Design the hood through which a 6 mm encoder cable leaves the top of a servo motor. Zero is the flat metal seat, at the hood's front edge and middle; y runs rearward.

The seat has a 14 x 6 mm window centred at y = 12.5, two M2.5 threads at x = ±13.1, y = 13, and a raised rim 2 mm high, 18.3 wide, from y = 2.15 to 17.85. A rubber ring 1.05 wide and 1.6 high goes round the rim, inside the screws, and wants 0.4 mm of squeeze. The cable must leave forward and 50 degrees up. It is sealed by an 8.8 mm bush, squeezed to 2.2 mm by a gland screw M10 x 1 that reaches 5.3 mm in.

Stay within 25 mm of height, 41 of width, and y = -7 to 21. The body is IP65 and flame-retardant, and hot at times. The motor may hang by this cable, 6 N. 50,000 a year.

The cable's angle sets the shape. A front face sloping at 40 degrees carries a boss square to it, 15 mm across, which therefore points 50 degrees up. Behind it a rounded hood, 20.4 mm wide, gives the cores room to turn. Two ears, 8.1 mm high, take the screws, and the footprint is 33 by 20 mm, with 2 mm walls.

The bush's bore ends 5.3 + 2.2 = 7.5 mm below the boss's mouth, on a lip 1 mm thick. A mould can't easily draw a slanted bore, so two upright core pins hollow the boss roughly, and it is drilled and tapped afterwards.

I use flame-retardant glass-filled nylon. It creeps under a screw head when warm, so the holes take headed steel sleeves, and the screws clamp those onto the metal. The rebate for the rubber is 1.2 mm deep, which gives the 0.4 mm of squeeze once the hood's bottom edge sits on the metal.

The part in CadQuery (millimetres):

```python
"""Signal outlet."""

import cadquery as cq
from math import copysign, cos, radians, sin, tan

REBATE_W = 1.1
REBATE_H = 1.2
OUTLET_WALL, OUTLET_DRAFT, OUTLET_EDGE_R = 2, 1, 0.5
SCREW_BOSS_R = 3.8
SLEEVE_D = 3.6
SLEEVE_HEAD_T = 0.5
SIGNAL_L = 20
SIGNAL_W = 33
SIGNAL_HOOD_W = 20.4
SIGNAL_LIP_H = 4.5
SIGNAL_EAR_H = 8.1
SIGNAL_SLOPE = 40
SIGNAL_BACK_CENTRE, SIGNAL_BACK_R = (5.5, 3.4), 14.8
SIGNAL_SCREW_X = 13.1
SIGNAL_SCREW_Y = 13
SIGNAL_SCREW_SEAT = 6
SIGNAL_RECESS_D = 5.2
SIGNAL_BOSS_ALONG, SIGNAL_BOSS_D, SIGNAL_BOSS_L = 9.4, 15, 6.5
SIGNAL_GLAND = dict(cable=6, thread=10, screwed=4.7, bush=2.2)
GLAND_NOSE = 0.6
GLAND_PITCH = 1


def rise(run, angle):
    return run * tan(radians(angle))


SIGNAL_SCREWS = [(side * SIGNAL_SCREW_X, SIGNAL_SCREW_Y) for side in (-1, 1)]
SIGNAL_SLOPE_FACE = cq.Plane(
    origin=(0, 0, SIGNAL_LIP_H),
    xDir=(1, 0, 0),
    normal=(0, -sin(radians(SIGNAL_SLOPE)), cos(radians(SIGNAL_SLOPE))),
)
SIGNAL_MOUTH = cq.Plane(
    origin=SIGNAL_SLOPE_FACE.toWorldCoords((0, SIGNAL_BOSS_ALONG, SIGNAL_BOSS_L)),
    xDir=(1, 0, 0),
    normal=SIGNAL_SLOPE_FACE.zDir,
)
# Lengthwise section through the gland: local y is the gland's axis
SIGNAL_MOUTH_SECTION = cq.Plane(origin=SIGNAL_MOUTH.origin, xDir=(1, 0, 0), normal=SIGNAL_MOUTH.yDir * -1)


def turned(points, section="XZ"):
    """The body of revolution of an outline of (radius, z), about the section's upright axis."""
    return cq.Workplane(section).polyline(points).close().revolve(360, (0, 0, 0), (0, 1, 0))


def bush_seat_d(gland):
    return gland["thread"] - GLAND_PITCH


def gland_floor(gland):
    return gland["screwed"] + GLAND_NOSE + gland["bush"]


def gland_thread_depth(gland):
    return gland["screwed"] + 1.3 * GLAND_PITCH


def gland_bore(gland, depth):
    """The bush's seat and the cable's hole, from the mouth at z = 0 downward."""
    seat, hole, floor = bush_seat_d(gland) / 2, gland["cable"] / 2 + 0.2, gland_floor(gland)
    return turned(
        [(0, 0), (seat + 0.04, 0), (seat - 0.04, -floor), (hole + 0.03, -floor), (hole, -depth), (0, -depth)],
        SIGNAL_MOUTH_SECTION,
    )


def gland_boss(d, length):
    boss = turned([(0, 0), (d / 2 - 0.15, 0), (d / 2, -length - 0.6), (0, -length - 0.6)], SIGNAL_MOUTH_SECTION)
    return boss.edges(">Z").fillet(OUTLET_EDGE_R)


def screw_hole(seat):
    """The sleeve's hole, and the recess for the screw's head above it."""
    r, length = SLEEVE_D / 2 + 0.05, seat - SLEEVE_HEAD_T
    recess = SIGNAL_RECESS_D / 2
    return turned([
        (0, 0),
        (r + rise(length, 0.5), 0),
        (r, length),
        (recess, length),
        (recess + 0.04, SIGNAL_EAR_H),
        (0, SIGNAL_EAR_H),
    ])


def round_above(body, z):
    return body.edges().filter(lambda edge: edge.BoundingBox().zmin > z).fillet(OUTLET_EDGE_R)


def signal_plan(inset, width=SIGNAL_W):
    plan = cq.Sketch().rect(width - 2 * inset, SIGNAL_L - 2 * inset).vertices().fillet(0.8)
    return cq.Workplane("XY", origin=(0, SIGNAL_L / 2, 0)).placeSketch(plan)


def signal_body(inset):
    """A hood with a sloping front and a round back, between two low ears. Its outside has blended edges."""
    reach = 20
    below_slope = cq.Workplane(SIGNAL_SLOPE_FACE).workplane(offset=-inset).rect(100, 100).extrude(-100)
    back = (
        cq.Workplane("YZ", origin=(-reach, 0, 0))
        .moveTo(*SIGNAL_BACK_CENTRE)
        .circle(SIGNAL_BACK_R - inset)
        .extrude(2 * reach)
    )
    hood = (
        signal_plan(inset, SIGNAL_HOOD_W)
        .extrude(reach, taper=OUTLET_DRAFT)
        .intersect(back)
        .intersect(below_slope)
    )
    ears = signal_plan(inset).extrude(SIGNAL_EAR_H - inset, taper=OUTLET_DRAFT).intersect(below_slope)
    if not inset:
        hood = round_above(hood, 1)
        ears = round_above(ears, 1)
    return ears.union(hood)


def signal_bosses():
    bosses = (
        cq.Sketch()
        .push([(x + copysign(SCREW_BOSS_R, x), y + SCREW_BOSS_R) for x, y in SIGNAL_SCREWS])
        .rect(4 * SCREW_BOSS_R, 4 * SCREW_BOSS_R)
        .reset()
        .vertices()
        .fillet(SCREW_BOSS_R)
    )
    return cq.Workplane("XY").placeSketch(bosses)


def rebate():
    """The gasket's room round the mouth of a hollow; the screws stay outside it."""
    mouth = signal_plan(OUTLET_WALL).extrude(REBATE_H).cut(signal_bosses().extrude(REBATE_H))
    return mouth.faces(">Z").wires().toPending().offset2D(REBATE_W).extrude(-REBATE_H, combine=False)


def signal_room():
    return (
        signal_body(OUTLET_WALL)
        .cut(signal_bosses().extrude(SIGNAL_EAR_H, taper=-1))
        .union(rebate())
    )


def signal_core_pins():
    """Two upright pins, from above and from below, hollow the slanted boss within what the drill takes away."""
    r, floor = bush_seat_d(SIGNAL_GLAND) / 2 - 0.2, gland_floor(SIGNAL_GLAND)
    pins = []
    for y, z, size, taper, depth in ((3.05, 6.9, (6.4, 4.5), -1, floor - 0.3), (8.1, 5.9, (4.9, 3.6), 1, floor + 8)):
        drilled = turned([(0, 8), (r, 8), (r, -depth), (0, -depth)], SIGNAL_MOUTH_SECTION)
        pin = cq.Workplane("XY", origin=(0, y, z)).slot2D(*size).extrude(14, taper=taper)
        pins.append(pin.intersect(drilled))
    return pins


def signal_outlet_moulding():
    moulding = signal_body(0).union(gland_boss(SIGNAL_BOSS_D, SIGNAL_BOSS_L)).cut(signal_room())
    for pin in signal_core_pins():
        moulding = moulding.cut(pin)
    for x, y in SIGNAL_SCREWS:
        moulding = moulding.cut(screw_hole(SIGNAL_SCREW_SEAT).translate((x, y, 0)))
    return moulding


thread = cq.Workplane(SIGNAL_MOUTH).circle(SIGNAL_GLAND["thread"] / 2).extrude(-gland_thread_depth(SIGNAL_GLAND))

result = (
    signal_outlet_moulding()
    .cut(gland_bore(SIGNAL_GLAND, SIGNAL_BOSS_L + OUTLET_WALL + 0.2))
    .cut(thread)
)
```
